We need a pigeon that looks up as it walks, for a tabletop automaton; 60 a year.

It swivels on an upright rod and rests on a rubber heel. Take the rod as axis and the heel's sole as height zero.
- The rod runs in a knurled socket, 5.05 mm across, that fills the height from 2 to 12 mm inside the bird.
- The heel is a 2 mm cord, 5 mm long, standing 5 mm behind the rod.
- The platform below is slightly crowned, so only the heel may touch it.
- A second pigeon turns on its own rod 24.8 mm to one side. Its beak reaches 13.8 mm from that rod, at a height of about 10 mm. Both may turn at once, beak to beak. Stops in the sockets limit each bird's turn to 156 degrees, so that its tail always points away from the other bird.

The bird's weight must press on the heel, so its mass centre belongs behind the rod. Keep it under 2 g. It lives indoors and is painted.

Cherry is light and holds fine detail, and the body is a smooth run of oval sections that a router can carve from both sides. It is 13.4 mm wide and about 31 mm long.

The body is tipped 16 degrees nose-up. That gives the look asked for and also lifts the beak to between 14 and 15 mm, above the other bird's. The two beaks could otherwise meet, since this one reaches 11 mm and 11 + 13.8 fills the 24.8 mm between the rods. The clearance is still small and should be checked on the first pair.

The tail reaches nearly 20 mm behind the rod, against 11 mm for the beak, which draws the mass centre back toward the heel.

The socket's bore is 5 mm, a press fit, and stops at 12 mm, under at least 2.5 mm of back. The heel's hole is 2.05 mm for glue, with 1.5 mm of wood between the two. The belly stays about 1.5 mm above the sole, and a small carved hock beside the heel ends at 1.4 mm. Eyes and the swelling over the beak are raised, so they survive the paint.

The model, in FreeCAD:

```python
"""Right pigeon."""

import math

import FreeCAD as App
import Part
from FreeCAD import Vector

GLUE = 0.05  # glue line round a pin or a square


def polar(radius, angle, centre=(0, 0)):
    return centre[0] + radius * math.cos(math.radians(angle)), centre[1] + radius * math.sin(math.radians(angle))


PIGEON_ROWS = [
    (-18, 4.0, 12.0, 12.9),
    (-16, 3.7, 11.1, 12.9),
    (-14, 3.3, 9.6, 12.9),
    (-12, 3.8, 7.1, 13.0),
    (-10, 5.0, 4.6, 13.3),
    (-8, 6.1, 2.8, 13.5),
    (-6, 6.6, 1.5, 13.7),
    (-4, 6.7, 0.7, 13.7),
    (-2, 6.6, 0.3, 13.6),
    (0, 6.1, 0.4, 13.3),
    (2, 5.1, 1.3, 13.1),
    (4, 3.8, 3.3, 13.0),
    (5.3, 2.9, 5.8, 13.3),
    (6.6, 2.6, 8.1, 14.2),
    (8, 2.7, 9.1, 14.7),
    (9.4, 2.8, 9.4, 14.6),
    (10.5, 2.5, 9.6, 14.0),
    (11.4, 1.8, 9.6, 12.9),
    (12.2, 1.0, 9.3, 11.4),
    (13, 0.5, 9.0, 10.0),  # the beaks clear each other when both birds turn at once
]
PIGEON_FULLNESS = 2.2
EYE, EYE_R = (9.7, 2.1, 12.4), 1.1
CERE, CERE_R = (11.3, 0, 11.9), 1.1  # the swelling over the beak
RIGHT_STANCE = (16, 1.2, 2)
HOCK, HOCK_D, HOCK_H, HOCK_TAPER = (-4.5, 3, 1.4), 2, 4.5, 20  # carved beside the heel, clear of the platform
HEEL_TRAIL, HEEL_D, HEEL_L = 5, 2, 5
SOCKET_D, SOCKET_L, SOCKET_Z = 5, 10, 2


def full_circle(angle, fullness):
    """A point of the unit superellipse: a fullness of 2 is a circle, more is squarer."""
    x, y = polar(1, angle)
    scale = (abs(x) ** fullness + abs(y) ** fullness) ** (-1 / fullness)
    return x * scale, y * scale


def oval(half_width, half_height, fullness=2):
    """A closed section about the origin, across the x axis."""
    steps = 24
    points = [Vector(0, half_width * x, half_height * y) for x, y in (full_circle(360 * k / steps, fullness) for k in range(steps))]
    curve = Part.BSplineCurve()
    curve.interpolate(Points=points, PeriodicFlag=True, Parameters=[float(k) for k in range(steps + 1)])
    curve.setNotPeriodic()
    return Part.Wire(curve.toShape())


def pigeon(nose_up, along, lift):
    """The rod is the z axis, the heel's sole lies on z = 0, and the bird looks along +x."""
    stance = App.Placement(Vector(along, 0, lift), App.Rotation(Vector(0, 1, 0), -nose_up))
    sections = []
    for x, half_width, underside, back in PIGEON_ROWS:
        section = oval(half_width, (back - underside) / 2, PIGEON_FULLNESS)
        sections.append(section.translated(Vector(x, 0, (underside + back) / 2)))
    bird = Part.makeLoft(sections, True, False, False, 8)
    # the seams of the spheres are turned into the head
    for side in (-1, 1):
        centre = Vector(EYE[0], side * EYE[1], EYE[2])
        bird = bird.fuse(Part.makeSphere(EYE_R, centre).rotated(centre, Vector(0, 0, 1), -90 * side))
    cere = Part.makeSphere(CERE_R, Vector(*CERE)).rotated(Vector(*CERE), Vector(0, 0, 1), 180)
    bird = bird.fuse(cere).transformed(stance.toMatrix())

    hock_top = HOCK_D / 2 + HOCK_H * math.tan(math.radians(HOCK_TAPER))
    bird = bird.fuse(Part.makeCone(HOCK_D / 2, hock_top, HOCK_H, Vector(*HOCK)))
    bird = bird.cut(Part.makeCylinder(SOCKET_D / 2, SOCKET_Z + SOCKET_L))
    return bird.cut(Part.makeCylinder((HEEL_D + GLUE) / 2, HEEL_L, Vector(-HEEL_TRAIL, 0, 0)))


result = pigeon(*RIGHT_STANCE)
Part.show(result)
```
